When a therapy glove's actuators push the fingers closed, they also push its body back toward the wrist, and a strap through the web between thumb and index finger has to hold about 30 N of that. Taking the middle of the web as datum, it turns there through 137° on a mean radius of 4.5 mm, and is held by hook patches of 18 by 25 mm, centred about 55 mm away on the back of the hand and 90 mm away on the palm, both of which are faced with loop pile. A helper undoes it daily on damp skin, and 20,000 are made each year.

The strap must bend tightly in the web without cutting in, and carry 30 N. I use 2 mm neoprene, faced with jersey, which turns on a 4.5 mm mean radius and stays soft at its edges. A steel-rule die cuts it in one piece.

It is about 188 mm long down the middle, which reaches past both hook patches and leaves an end to grip. The ends are 29 mm wide, so on the palm an 18 mm patch has a soft margin of 5.5 mm on either side. They are rounded at 13 mm, so that no corner catches. On the back the margin is missed: the strap soon narrows to 25 mm there and swings toward the thumb, so a patch laid on the line from the end's middle to the web comes within 0.2 mm of the edge on the little finger's side. That patch must be sewn on 2.5 mm nearer the thumb, which leaves it at least 2.5 mm all round.

Between the ends the strap narrows to 24 mm just past the web. Two legs, 43° apart, share the load, so each carries 30 / (2 × cos 21.5°) = 16.1 N, and the cloth there sees 16.1 / (24 × 2) = 0.34 MPa. The centre line wanders sideways by a few millimetres, so that the strap lies flat on the back and on the palm, which aren't in line with each other.

The part in CadQuery (millimetres):

```python
"""Wide strap, as it lies on the glove: X toward the thumb, Z toward the fingertips, the back of the hand toward -Y.

The middle of the web is at about (36, 5, 158), and in the flat cut at v = 47.
"""

import math
import cadquery as cq

cloth_t = 2
hook_t = 1.2
web_facet = (28, 2.3, 113, -2, 18)
palm_facet = (0, 42, 108, 0, 192, -11)
wide_w, palm_bend_r = 29, 10
wide_bends = [(55.5, 137, 4.5)]
wide_cut = [(4.5, -29.5, wide_w), (9.3, -2, 25), (8, 35, 27), (6, 60, 24), (8, 100, 27), (10, 126, wide_w), (12, 158, wide_w)]

X, Y, Z = (1, 0, 0), (0, 1, 0), (0, 0, 1)


def shift(x, y, z):
    return cq.Location((x, y, z))


def turn(axis, angle):
    return cq.Location((0, 0, 0), axis, angle)


def attitude(x, y, z, heading=0, roll=0, pitch=0):
    """A frame on the glove; with no angles it lies on the back of the hand."""
    return shift(x, y, z) * turn(X, 90) * turn(Z, heading) * turn(X, pitch) * turn(Y, roll)


class Cloth:
    """A flat sheet of thickness t, laid under a row of facets and rolled from each to the next on these mean radii."""

    def __init__(self, facets, radii, t):
        self.t = t
        self.frames, self.rolls = [facets[0] * shift(0, 0, -t / 2)], []
        for facet, radius in zip(facets[1:], radii):
            ahead = cq.Plane(self.frames[-1].inverse * facet * shift(0, 0, -t / 2))
            way, angle = cq.Vector(ahead.zDir.x, ahead.zDir.y, 0), math.acos(ahead.zDir.z)
            start = ahead.zDir.dot(ahead.origin) / way.Length - radius * math.tan(angle / 2)
            line = cq.Location(cq.Plane(way.normalized() * start, way, cq.Vector(0, 0, 1)))
            self.rolls.append((line, radius, radius * angle))
            self.frames.append(self.rolled(len(self.rolls) - 1, radius * angle))

    def rolled(self, k, along):
        """Where the flat sheet lies, this far into roll k."""
        line, radius, _ = self.rolls[k]
        return self.frames[k] * line * shift(0, 0, -radius) * turn(Y, math.degrees(along / radius)) * shift(-along, 0, radius) * line.inverse


def outline(cut):
    """The corners of a pattern, from its centre line and widths (u, v, width)."""
    centres, left, right = [cq.Vector(u, v, 0) for u, v, _ in cut], [], []
    for i, (_, _, width) in enumerate(cut):
        way = (centres[min(i + 1, len(cut) - 1)] - centres[max(i - 1, 0)]).normalized()
        side = cq.Vector(way.y, -way.x, 0) * (width / 2)
        right.append((centres[i] + side).toTuple()[:2])
        left.append((centres[i] - side).toTuple()[:2])
    return right + left[::-1]


def roll_loft(cloth, k, corners):
    """What lies of a pattern in roll k, lofted through its sections."""
    line, _, length = cloth.rolls[k]
    spots = [(line.inverse * shift(u, v, 0)).toTuple()[0] for u, v in corners]
    sides = list(zip(spots, spots[1:] + spots[:1]))

    def section(along):
        cuts = [
            a[1] + (b[1] - a[1]) * (along - a[0]) / (b[0] - a[0])
            for a, b in sides
            if abs(b[0] - a[0]) > 1e-3 and min(a[0], b[0]) - 1e-4 <= along <= max(a[0], b[0]) + 1e-4
        ]
        low, high, half = min(cuts), max(cuts), cloth.t / 2
        points = [(along, low, -half), (along, high, -half), (along, high, half), (along, low, half)]
        wire = cq.Wire.makePolygon([cq.Vector(*p) for p in points], close=True)
        return wire.moved(cloth.rolled(k, along) * line)

    return cq.Solid.makeLoft([section(length * i / 6) for i in range(7)])


def draped(cloth, corners, end_r):
    """The cut pattern as it lies in the glove."""
    far, spans = 400, []
    flat = (
        cq.Workplane("XY", origin=(0, 0, -cloth.t / 2))
        .polyline(corners)
        .close()
        .extrude(cloth.t)
        .edges("|Z")
        .filter(lambda e: not -20 < e.Center().y < 150)
        .fillet(end_r)
    )

    def half_plane(place):
        return cq.Workplane(cq.Plane(place)).rect(2 * far, 2 * far).extrude(cloth.t, both=True)

    for k, frame in enumerate(cloth.frames):
        span = flat
        if k > 0:
            line, _, length = cloth.rolls[k - 1]
            span = span.cut(half_plane(line * shift(length - far, 0, 0)))
        if k < len(cloth.rolls):
            span = span.cut(half_plane(cloth.rolls[k][0] * shift(far, 0, 0)))
        spans += [solid.moved(frame) for solid in span.solids().vals()]
        if k < len(cloth.rolls):
            spans.append(roll_loft(cloth, k, corners))
    return spans[0].fuse(*spans[1:], tol=1e-3).clean()


inner_flap = attitude(*palm_facet)
strap_lift = hook_t + cloth_t


def strap_cloth(back, bends, flap):
    """A strap from its frame on the back, over bends (run, angle, radius), onto a flap on the palm."""
    facets = [back * shift(0, 0, strap_lift)]
    for run, angle, _ in bends:
        facets.append(facets[-1] * shift(0, run, 0) * turn(X, -angle))
    return Cloth([*facets, flap * shift(0, 0, strap_lift)], [radius for *_, radius in bends] + [palm_bend_r], cloth_t)


piece = draped(strap_cloth(attitude(*web_facet), wide_bends, inner_flap), outline(wide_cut), 0.45 * wide_w)

result = cq.Workplane(obj=piece)
```
